This part is the floor and two long walls of a swing-out tray that holds 1.5 kg of small parts in a tool box. Measured from the tray's middle and the underside of its floor, end panels stand with outer faces at 175 mm, their 1 mm flanges reaching 18 mm inward and 77.3 mm across the outside. A lid, hinged 36 mm up and 7.5 mm in from the outer wall, slopes from about 49 mm high there to 61 mm at the inner wall; opened, its rear edge leans on the outer wall 28 mm up. The hinge rivets are set from inside, which needs 18 mm of free length behind each end panel. Four removable dividers, 72.5 mm wide and 1.95 mm thick over their crush ribs, stand 66 mm apart; out of use, they are stacked upright between the inner rim's end and the left end panel. The assembled box is painted, 0.06 mm thick, before they go in. Yearly need: 100,000.

A U in 0.6 mm DC01 suits the light load. It is 78.5 mm wide, with walls of 60.5 and 45 mm that follow the sloping lid. A progressive die embosses, slits and forms the rims. These overhang the floor, so the walls are folded afterwards under a gooseneck punch.

Each rim turns inward, steps toward the middle and hangs down as a skirt. Four 2 mm slits in each skirt guide the dividers; paint narrows them to 1.88 mm, which crushes the ribs by 0.07 mm. The hems above are 73.3 mm apart, so a 72.5 mm plate passes. The rim also stiffens the wall.

Below its hem, the outer rim stops 156 mm from the middle, which leaves the 18 mm behind the end panel for the riveting horn. The shell laps the end flanges by 12 mm at the outer wall and 16.5 mm elsewhere, for spot welds. Beside the raised rectangles, only the last 7.75 mm of the outer wall's lap lies flat, so a 5 mm weld there is centred about 164.5 mm from the middle. The inner rim runs on to 164 mm, which leaves 10 mm for the stacked dividers. The upper weld on the inner wall, 167.5 mm from the middle, therefore sits only 32 mm up, where a 12 mm electrode passes 1.3 mm below the skirt. At 43 mm up, the rim would obstruct it: the electrode needs 6 mm beside its centre and would have 3.5 mm. Raised rectangles, 0.6 mm high, stiffen the outer wall where the open lid leans.

CAD program (CadQuery, mm):

```python
"""Tray shell."""

import math

import cadquery as cq

T = 0.6
HEM_R = 0.7
TILE_L = 26.5
TILE_R = 1.8
TILE_PROUD = 0.6
COLUMNS = 11
COLUMN_PITCH = 29.6
END_DEPTH = 18  # the end panels' weld flanges, which lap this shell by 12 or more
TRAY_W, INNER_H, OUTER_H, TRAY_R = 78.5, 60.5, 45, 1
TRAY_SEAM_IN, TRAY_SEAM_OUT = 173.5, 169
INNER_BAND, OUTER_BAND, RIM_SLOPE, RIM_R = 4.5, 2, 4, 0.8
RIM_SKIRT = 11  # straight length of the rim's hanging skirt
INNER_RIM_END, RELIEF = 164, 0.5
OUTER_RIM_END = 156  # leaves 18 for the riveter's horn behind the lid rivet, and the whole lap for the electrode
MARK_D, MARK_DEEP, MARK_X, MARK_ZS = 5, 0.1, 167.5, (19, 32)  # left on the inner wall by the spot welds, whose electrode passes below the skirt
SLIT_W, SLIT_PITCH, SLITS = 2, 66, 4
TRAY_TILE_Z, TRAY_TILE_H = 23.5, 25
TRAY_BEND = TRAY_R + T
HEM_BEND = HEM_R + T
TILE_XS = [(i - (COLUMNS - 1) / 2) * COLUMN_PITCH for i in range(COLUMNS)]
INNER_RUN, OUTER_RUN = (
    [(TRAY_W / 2 - TRAY_BEND, 90, TRAY_R), (high - TRAY_BEND - HEM_BEND, 180, HEM_R), (band, -45, RIM_R), (RIM_SLOPE, 45, RIM_R), (RIM_SKIRT, 0, 0)]
    for high, band in ((INNER_H, INNER_BAND), (OUTER_H, OUTER_BAND)))


def heading(angle):
    """Unit vector at an angle in degrees."""
    return cq.Vector(math.cos(math.radians(angle)), math.sin(math.radians(angle)))


def folded(run, thickness=T):
    """A folded sheet along x, whose section starts along y."""
    trace = [(cq.Vector(0, thickness / 2), 0)]  # points of the middle line, and its direction there
    for straight, angle, radius in run:
        at, way = trace[-1]
        at = at + heading(way) * straight
        trace.append((at, way))
        if angle:
            reach = math.copysign(radius + thickness / 2, angle)
            centre = at + heading(way + 90) * reach
            for turned in (way + angle / 2, way + angle):
                trace.append((centre - heading(turned + 90) * reach, turned))

    right, left = (
        [(at + heading(way + 90) * aside).toTuple()[:2] for at, way in trace]
        for aside in (-thickness / 2, thickness / 2))
    left.reverse()
    section = cq.Workplane("YZ").moveTo(*right[0])
    for side in (right, left):
        if side is left:
            section = section.lineTo(*side[0])
        for i in range(1, len(side) - 1, 3):
            section = section.lineTo(*side[i]).threePointArc(side[i + 1], side[i + 2])
        section = section.lineTo(*side[-1])
    return section.close().extrude(TRAY_SEAM_IN, both=True)


shell = folded(INNER_RUN).union(folded(OUTER_RUN).mirror("XZ"))

shell = shell.cut(
    cq.Workplane("XY")
    .pushPoints([(end * (TRAY_SEAM_OUT + END_DEPTH / 2), -TRAY_W / 2) for end in (-1, 1)])
    .box(END_DEPTH, 2 * (TRAY_BEND + 2 * RELIEF), INNER_H, centered=(True, True, False))
)

for side, high, band, end in ((1, INNER_H, INNER_BAND, INNER_RIM_END), (-1, OUTER_H, OUTER_BAND, OUTER_RIM_END)):
    # slits, and the rim's ends
    shell = shell.cut(
        cq.Workplane("XY", origin=(0, side * (TRAY_W / 2 - T - HEM_R - RIM_SLOPE), high - HEM_BEND - band + RELIEF))
        .rarray(SLIT_PITCH, 1, SLITS, 1)
        .rect(SLIT_W, 2 * RIM_SLOPE)
        .rarray(2 * end + END_DEPTH, 1, 2, 1)
        .rect(END_DEPTH, 2 * RIM_SLOPE)
        .extrude(-2 * RIM_SKIRT)
    )

# Raises pads from the sheet's inner face to its other side
tile = cq.Sketch().rect(TILE_L, TRAY_TILE_H).vertices().fillet(TILE_R).reset()
tiles = (
    cq.Workplane("XZ", origin=(0, T - TRAY_W / 2, 0))
    .pushPoints([(x, TRAY_TILE_Z) for x in TILE_XS])
    .placeSketch(tile)
    .extrude(TILE_PROUD, taper=45)
)
shell = shell.union(tiles.translate((0, -T, 0))).cut(tiles)

shell = shell.cut(
    cq.Workplane("XZ", origin=(0, TRAY_W / 2, 0))
    .pushPoints([(x, z) for x in (-MARK_X, MARK_X) for z in MARK_ZS])
    .circle(MARK_D / 2)
    .extrude(MARK_DEEP)
)

result = shell
```
